What holds the eye of a shock absorber between two plates? Please design that pin. It is used at both ends of the rear shock absorbers, four to a robot, 600 a year.

Take the middle of the eye as datum. The plates are 6 mm thick and stand 39 mm apart, with reamed 12 mm holes in line. The eye is 24 mm wide. Steel sleeves with a 12 mm bore line it and fill the space between the plates, so the eye turns on the sleeves and not on the pin.

At the end of the stroke the spring gives 1.7 kN and its rubber buffer 2 kN, 3.7 kN in all, square to the pin. The eye swings a few degrees. Other moving plates pass 5.5 mm outside these, and both ends can be reached with a key. The pin must clamp the stack and come out again after years in wet dirt.

The pin works as a short beam in double shear, and must also pull plates and sleeves together. I make it from C45 bar, faced and tapped at both ends, ground centreless and zinc plated.

Its diameter is 11.95 mm, which slides into the 12 mm holes. With supports in the middle of each plate, the moment is 3700 / 8 × (2 × 45 − 24) = 30.5 N m. On the section with the drilled core that is about 200 MPa, which C45 carries.

Length is 50 mm, against 51 over the plates. Each end stops 0.5 mm inside, so the screw heads clamp the plates and not the pin. M8 threads 16 mm deep in both ends take low flanged screws, which stay within the 5.5 mm outside. About 6 mm of solid steel remains between the drilled holes.

Small chamfers lead it in, and without a head it can be driven out either way.

CAD program (OpenSCAD, mm):

```openscad
// Shock pin. It stands along z with one end at z = 0; the middle of the eye lies at z = 25.

$fn = 96;
eps = 0.01;

RUNNING = 0.05;
PIN_D = 12;
PIN_SHORT = 0.5;
CLEVIS = 39;
LEVER_T = 6;
PITCH = [[3, 0.5], [4, 0.7], [5, 0.8], [6, 1], [8, 1.25], [10, 1.5], [12, 1.75]];
TAP_DRILL = [[3, 2.5], [4, 3.3], [5, 4.2], [6, 5], [8, 6.8], [10, 8.5]];
TAPPED = [[5, 13], [6, 14], [8, 16], [10, 23]];  // depth of full thread in the ends of pins and shafts
CHAMFER = 0.5;

function drilled_depth(size) = lookup(size, TAPPED) + 3 * lookup(size, PITCH);

// A tapped or reamed hole below z = 0, with the drilled hole under it and the drill's point.
module blind_hole(d, length, drill, depth) {
    core = drill / 2;
    rotate_extrude()
        polygon([
            [0, eps], [d / 2, eps], [d / 2, -length], [core, -length],
            [core, -depth], [0, -depth - core / tan(59)]
        ]);
}

module tapped_hole(size) {
    blind_hole(size, lookup(size, TAPPED), lookup(size, TAP_DRILL), drilled_depth(size));
}

// A pin with a tapped hole in each end.
module tapped_pin(d, length, first, second) {
    r = d / 2;
    difference() {
        rotate_extrude()
            polygon([
                [0, 0], [r - CHAMFER, 0], [r, CHAMFER],
                [r, length - CHAMFER], [r - CHAMFER, length], [0, length]
            ]);
        rotate([180, 0, 0])
            tapped_hole(first);
        translate([0, 0, length])
            tapped_hole(second);
    }
}

t = LEVER_T;

tapped_pin(PIN_D - RUNNING, CLEVIS + 2 * (t - PIN_SHORT), 8, 8);
```
